The turret of a firefighting robot needs a skin round its left side, tail and right rear corner. It keeps falling water off the electronics. 20 a year.

Coordinates in mm: x rearward from the robot's middle, y to the right, z up from the ground.
- Outer faces follow the roof's plan: (-90, -49.5), (-90, -150), (220, -150), (255, -115), (255, 90), (150, 195), (130, 195). The front wall, of 2 mm aluminium, joins at the last point.
- Height: z 293 to the roof at 510. From x 220 the roof slopes down, to 477 at the tail.
- At x -90 the 2 mm roof sheet crosses the wall's top as far as y -55.2.
- Floor flange, M5 screws at z 317: tail at y -80 and 60; left side at x -70.
- Radios, 0.14 kg each, on the left side: M4 at x 44 and 122, z 365.5 and 401.5. A light aluminium pod joins the wall round them. A cable grommet for a 24 mm hole sits at (83, 430).

One strip of sheet can follow the whole line, which leaves no seam at the tail or on the left. I cut it by laser from 2 mm aluminium 5052, which bends without cracking and welds to the front wall and roof. The loads are small, its own weight, 0.28 kg of radios and their pod, and 2 mm matches the sheet that it is welded to.

There are five bends: one of 90° at the front left corner and four of 45° round the tail. All have the same 2.5 mm inside radius, so one tool makes them. The right rear bevel is a single flat.

The top edge falls along both bevels from 510 to 477 to meet the sloping roof, and is kept level close to each bend. A notch 2 mm deep at the front end lets the roof sheet run across.

The M5 floor screws have 5.5 mm holes, because a welded cover never lands exactly on its floor. The radios' M4 holes are 4.5 mm. It is powder-coated after welding.

CAD program (OpenSCAD, mm):

```openscad
// Turret rear wall.

$fn = 96;
eps = 0.1;

SIDES = [-1, 1];
CLEAR_4 = 4.5;
CLEAR_5 = 5.5;
BEND_R = 2.5;  // inside radius for the sheet thickness
TURRET_Z = 293;
ROOF_Z = 510;
SKIN = 2;
TAIL_X = 255;
STEP_X = -90;
LEFT_Y = -150;
RIGHT_Y = 195;
CHAMFER = 35;
TAIL_CHAMFER = 105;
SEAM_X = 130;
SKIRT_SCREW_Z = 317;
REAR_SCREWS = [-80, 60];
LEFT_SCREW = -70;
POD_FROM = -23;
POD_TO = 189;
POD_X = (POD_FROM + POD_TO) / 2;
POD_Z = 383.5;
POD_CABLES = [POD_X, 430];
GROMMET_HOLE = 24;
RADIO_X = [POD_X - 39, POD_X + 39];
RADIO_HOLES = 18;
BLOCK_Y = 49;
CHEEK_T = 6;

brow = TAIL_X - CHAMFER;
low = ROOF_Z - CHAMFER + SKIN;

// (x, y, top) corners of the tail, where the top edge drops
tail = [
    [brow, LEFT_Y, ROOF_Z],
    [TAIL_X, LEFT_Y + CHAMFER, low],
    [TAIL_X, RIGHT_Y - TAIL_CHAMFER, low],
    [brow, RIGHT_Y - TAIL_CHAMFER + CHAMFER, ROOF_Z]
];

module footprint() {
    polygon([
        [STEP_X, LEFT_Y],
        [brow, LEFT_Y],
        [TAIL_X, LEFT_Y + CHAMFER],
        [TAIL_X, RIGHT_Y - TAIL_CHAMFER],
        [TAIL_X - TAIL_CHAMFER, RIGHT_Y],
        [STEP_X, RIGHT_Y]
    ]);
}

// Section of the bent sheet, open between the step and the seam.
module strip() {
    difference() {
        offset(r = BEND_R + SKIN) offset(delta = -BEND_R - SKIN) footprint();
        offset(r = BEND_R) offset(delta = -BEND_R - SKIN) footprint();
        translate([STEP_X - 1, -BLOCK_Y - 0.5])
            square([SEAM_X - STEP_X + 1, RIGHT_Y + BLOCK_Y + 1.5]);
    }
}

// Trims the wall from a to b; its top edge is level round each bend.
module top_cut(a, b) {
    run = norm([b.x - a.x, b.y - a.y]);
    translate([a.x, a.y, 0])
        rotate([90, 0, atan2(b.y - a.y, b.x - a.x)])
            translate([0, 0, -3])
                linear_extrude(4)
                    polygon([
                        [-0.5, a.z], [3, a.z], [run - 3, b.z], [run + 0.5, b.z],
                        [run + 0.5, ROOF_Z + 1], [-0.5, ROOF_Z + 1]
                    ]);
}

module rear_hole(y, z, d) {
    translate([TAIL_X - SKIN - eps, y, z])
        rotate([0, 90, 0])
            cylinder(d = d, h = SKIN + 2 * eps);
}

module left_hole(x, z, d) {
    translate([x, LEFT_Y + SKIN + eps, z])
        rotate([90, 0, 0])
            cylinder(d = d, h = SKIN + 2 * eps);
}

module turret_rear_wall() {
    difference() {
        translate([0, 0, TURRET_Z])
            linear_extrude(ROOF_Z - TURRET_Z)
                strip();

        for (i = [0 : len(tail) - 2])
            top_cut(tail[i], tail[i + 1]);

        for (y = REAR_SCREWS)
            rear_hole(y, SKIRT_SCREW_Z, CLEAR_5);

        translate([STEP_X - eps, -BLOCK_Y - CHEEK_T - 0.2, ROOF_Z - SKIN])
            cube([SKIN + 2 * eps, 2 * (CHEEK_T + 0.2), 2 * SKIN]);

        left_hole(LEFT_SCREW, SKIRT_SCREW_Z, CLEAR_5);

        // radio screws
        for (x = RADIO_X, s = SIDES)
            left_hole(x, POD_Z + s * RADIO_HOLES, CLEAR_4);

        left_hole(POD_CABLES.x, POD_CABLES.y, GROMMET_HOLE);
    }
}

turret_rear_wall();
```
